Job: the corner joint in the tail of a flooded, round pod. Two hollow struts leave the pod at right angles, and this part carries both, with one flap's drive and another flap's bearing.

Measure from the point where the flaps' hinge lines cross the pod's axis.
- Strut ends seat on two flat faces, 75 mm from the axis. Each strut has M6 threads 53 and 88 mm ahead, 4 mm pin holes 45 and 95 mm ahead, and a cable slot 32 mm across by 23 mm at 70.5 mm.
- On the first hinge line, from inside: an actuator with a 60 mm pilot and four M5 screws on a 74 mm square. Peak torque is 82 N m.
- On the second: a bush 26 mm across. The strut there floods through a hole 36 mm ahead.
- Aluminium rings take its ends, 49 mm aft and 152.5 mm ahead. The shell's inside radius is 110.5 mm.

Each strut end brings 400 N. Sea water; 40 a year.

Two flat faces at right angles are what an angle section already has. I saw 201.5 mm of 120 x 120 x 8 mm angle in 6061-T6, which welds to both rings. All the accurate work is then holes, bored square to the legs. They come after the welding, which would pull them out of line. For the welding both legs are clamped to a square block, as an extruded angle can be 1 mm out of square across such a leg.

The outer corner lies 75 x √2 = 106 mm from the axis, and clears the shell by 4 mm. The 120 mm legs reach 45 mm past the axis, enough for the M5 holes at 37 mm and for 15 mm of metal beside the 60 mm bore.

Eight millimetres gives the M5 threads 1.6 diameters. They need little: 82 N m / (4 x 52 mm) = 390 N each.

One leg has the actuator's pilot bore, the other a reamed 26 mm bore for the bush. Both have clearance holes for the strut's M6 screws, and holes reamed 0.02 mm under 4 mm, so that the pins stay in the post. The cable slot lies between the two screws, and leaves nearly 3 mm of metal to each.

The part in build123d (millimetres):

```python
"""Tail post. z runs forward along the pod's axis from the pod's tail end; the flaps' hinge lines cross the axis at z = 345. The first leg faces +x, the second +y."""

import math
from collections import namedtuple
from build123d import *

PITCH = {3: 0.5, 4: 0.7, 5: 0.8, 6: 1, 8: 1.25, 12: 1.75}
CLEAR = {3: 3.4, 4: 4.5, 5: 5.5, 6: 6.6, 8: 9}
DOWEL_PRESS = 0.02
PIN_D = 4
FLOOD_D = 6  # the struts flood, so that depth doesn't crush them
ROOT_AT = 75  # pod's axis to the faces that carry the struts
POST, POST_T = 120, 8  # aluminium angle
TAIL_BULKHEAD_T = 15
TAIL_RING_Z, TAIL_RING_T = 286, 10
RING_ZS = (505, 1249)
HINGE_Z = 345
STRUT_BOLTS = (-88, -53)
STRUT_PINS = (-95, -45)
STRUT_WAY_AT, STRUT_WAY = -70.5, (32, 23)  # cable way; a plug passes a lead that lies there
STRUT_FLOOD_AT = -36
IDLER_BUSH_D = 26
MOUNT_AT = 37
PILOT_D = 60
UP, DOWN = (0, 0, 1), (0, 0, -1)


def tan(degrees):
    return math.tan(math.radians(degrees))


def frame(origin, z_dir, x_dir=None):
    return Location(Plane(origin=origin, x_dir=x_dir, z_dir=z_dir))


Bore = namedtuple("Bore", "at along d depth thread pitch tapped reamed sink flat", defaults=(0, 0, 0, False, 0, False))


def tapped(at, along, size, length):
    """A tapped hole, drilled three pitches deeper than its thread."""
    size, pitch = size if isinstance(size, tuple) else (size, PITCH[size])
    return Bore(at, along, round(size - pitch + 0.01, 1), length + 3 * pitch, size, pitch, length)


def drilled(holes):
    """The room that these holes take."""
    rooms = []
    for h in holes:
        r = h.d / 2
        mouth = [(h.thread / 2, -0.3), (h.thread / 2, h.tapped), (r, h.tapped)] if h.thread else [(r, -0.3)]
        if h.sink:
            mouth = [(h.sink / 2 + 0.3, -0.3), (r, h.sink / 2 - r)]
        corners = [(0, -0.3), *mouth, (r, h.depth), (0, h.depth + (0 if h.flat or h.reamed else r / tan(59)))]
        rooms.append(Solid.revolve(Face(Wire.make_polygon([(x, 0, z) for x, z in corners])), 360, Axis.Z).moved(frame(h.at, h.along)))
    return rooms


POST_INSIDE = ROOT_AT - POST_T
TAIL_POST_ENDS = (TAIL_RING_Z + TAIL_RING_T, RING_ZS[0] - TAIL_BULKHEAD_T / 2)


def leg(k, across, z, at=ROOT_AT):
    """A point on a post's first or second leg, and the way from there toward the pod's axis."""
    return ((at, across, z), (-1, 0, 0)) if k == 0 else ((across, at, z), (0, -1, 0))


def root_plane(k, at, z):
    """Across the strut that leaves by the post's first or second leg."""
    point, inward = leg(k, 0, z, at)
    return Plane(origin=point, x_dir=DOWN, z_dir=-Vector(inward))


def post_section():
    with BuildSketch() as sketch:
        with Locations((ROOT_AT, ROOT_AT)):
            Rectangle(POST, POST, align=(Align.MAX, Align.MAX))
        with Locations((POST_INSIDE, POST_INSIDE)):
            Rectangle(POST, POST, align=(Align.MAX, Align.MAX), mode=Mode.SUBTRACT)
    return sketch.sketch


MOUNT_HOLES = [(a * MOUNT_AT, b * MOUNT_AT) for a in (-1, 1) for b in (-1, 1)]
TAIL_POST_HOLES = [*(Bore(*leg(k, 0, HINGE_Z - x), CLEAR[6], POST_T + 1) for k in (0, 1) for x in STRUT_BOLTS),
                   *(Bore(*leg(k, 0, HINGE_Z - x), PIN_D - DOWEL_PRESS, POST_T + 1, reamed=True) for k in (0, 1) for x in STRUT_PINS),
                   Bore(*leg(1, 0, HINGE_Z - STRUT_FLOOD_AT), FLOOD_D, POST_T + 1),
                   *(tapped(*leg(0, y, HINGE_Z + z), 5, POST_T + 2) for y, z in MOUNT_HOLES),
                   Bore(*leg(0, 0, HINGE_Z), PILOT_D, POST_T + 1, reamed=True), Bore(*leg(1, 0, HINGE_Z), IDLER_BUSH_D, POST_T + 1, reamed=True)]


def strut_way(k):
    with BuildSketch(root_plane(k, ROOT_AT, HINGE_Z - STRUT_WAY_AT)) as sketch:
        SlotOverall(*STRUT_WAY, rotation=90)
    return sketch.sketch


with BuildPart() as post:
    extrude(Plane.XY.offset(TAIL_POST_ENDS[0]) * post_section(), TAIL_POST_ENDS[1] - TAIL_POST_ENDS[0], dir=UP)
    for k in (0, 1):
        extrude(strut_way(k), POST_T, both=True, mode=Mode.SUBTRACT)
    add(drilled(TAIL_POST_HOLES), mode=Mode.SUBTRACT)

result = post.part
```
